Air for whipping cream is metered by a needle that moves in a small hole. Design the loose plate with that hole.

It lies in a bore of 7.5 mm, on the silicone flange of a check valve, 7 mm across with a 3 mm opening. A spring 7 mm across, of 0.8 mm wire, presses on it from above with about 20 N, and sits between plate and air screw. The needle comes down through the spring. It widens from 1.2 mm at its tip to 1.6 mm, at 4° a side, and closes the air when it seats in your hole. Needle and bore may be a tenth of a millimetre out of line. The screw's pitch is 0.5 mm, and staff want several turns between shut and open. Cream mist and disinfectant can reach the plate, which is taken out for washing. One per machine, 1,500 a year.

A steel needle will be screwed down into this hole by hand, so the plate should yield before the needle does. Acetal does that and is quickly turned from bar. It resists disinfectants based on quaternary ammonium, but chlorine bleach and peracetic acid attack it, so the machine's cleaning instructions must name the first kind and forbid the other two.

The hole is 1.5 mm. The needle seats there with its cone, just short of its 1.6 mm end. From that point to the 1.2 mm tip it travels 0.15 / tan 4° = 2.1 mm, which is about four turns of the screw.

The outside is 7.3 mm, 0.1 mm a side less than the bore. The plate can therefore shift and centre itself on the needle, and it still rests all round on the flange of the check valve, which the spring makes into a seal.

It is 2 mm thick, so that it spreads the spring's 20 N over the soft flange without dishing. Both faces are alike, and it can't go in upside down.

The model, in CadQuery:

```python
"""Orifice plate. It centres itself on the needle; the air screw's spring presses it onto the check valve's flange."""

import cadquery as cq

ORIFICE_PLATE_D = 7.3
ORIFICE_T = 2
ORIFICE_D = 1.5

result = (
    cq.Workplane("XY")
    .circle(ORIFICE_PLATE_D / 2)
    .circle(ORIFICE_D / 2)
    .extrude(ORIFICE_T)
)
```
